The truck of a withdrawable circuit breaker slides 200 mm along two flat bars fixed to its front beam. The left bar passes through a window in the truck's front wall and needs a second support behind it. That support is your part.

Heights are from the truck's floor, depths from the front wall's front face.

- Bar: 25 mm wide, 8 mm thick, lying flat, its underside 24 mm above the floor.
- Position: 62 to 66 mm behind the datum. The front window gives the bar 0.25 mm above and below.
- Tilt of the bar: under 1 in 100, up or down.
- Sideways, the right-hand bar leads the beam. This one may stand 0.7 mm off its true line after welding and must not bind.
- The breaker's frame passes 41 mm above the floor.

If a crank torque of 25 N m were carried by the bars alone, 162 mm apart, each would take 25 / 0.162 = 154 N up or down at the beam. The bar is fixed to the beam 26 mm in front of the datum in the test position, and 226 mm in front of it in service. Yearly number: 2,000.

The bar needs close support in height and freedom sideways, so the window is tight one way and loose the other. The guide is an upright plate of 4 mm S235, laser-cut and welded to the truck's floor.

The window is 8.5 mm high for the 8 mm bar. With the same play in the front wall, the bar can tip by 0.5 mm over the 66 mm between the outer faces, or 1 in 132. Across, it is 26.6 mm wide, which leaves 0.8 mm a side. The bar still runs free when the welds have put it 0.7 mm off line.

The plate is 37 mm wide and 38 mm high. That leaves 5 mm of steel beside the window and nearly 6 mm above it, and 3 mm of room under the frame. In service the bar levers on the front wall, so 154 N at the beam loads the guide with 154 x 226 / 66 = 527 N. With that load in the middle of the 26.6 mm window, and no help from the fixed ends, the strip above it takes 527 x 26.6 / 4 = 3,505 N mm. Its section modulus is 4 x 5.75² / 6 = 22 mm³, so the stress is 159 N/mm², under the 235 N/mm² at which S235 yields. The upper corners are rounded to 4 mm. The window is masked when the truck is powder-coated, since paint would take up the play in height.

CAD program (FreeCAD, mm):

```python
"""Bar guide. z = 0 lies 7 mm below the truck's floor; y = 0 is the plate's front face, 62 mm behind the front wall's."""

import FreeCAD as App
import Part
from FreeCAD import Vector

FRAME_T = 4
BASE_Z = 48
TRUCK_T = 3
RAIL_Z = 4
PAN_FLOOR = RAIL_Z + TRUCK_T
BAR_Z = 31
BAR_W = 25
BAR_T = 8
BAR_ROOM = 0.8

half, top = BAR_W / 2 + 6, BASE_Z - TRUCK_T
plate = Part.makeBox(2 * half, FRAME_T, top - PAN_FLOOR, Vector(-half, 0, PAN_FLOOR))
top_corners = [
    e for e in plate.Edges
    if abs(e.CenterOfMass.z - top) < 1e-6 and abs(abs(e.CenterOfMass.x) - half) < 1e-6
]
plate = plate.makeFillet(4, top_corners)

bar_window = Part.makeBox(
    BAR_W + 2 * BAR_ROOM, FRAME_T + 2, BAR_T + 0.5,
    Vector(-BAR_W / 2 - BAR_ROOM, -1, BAR_Z - 0.25),
)

result = plate.cut(bar_window)
Part.show(result)
```
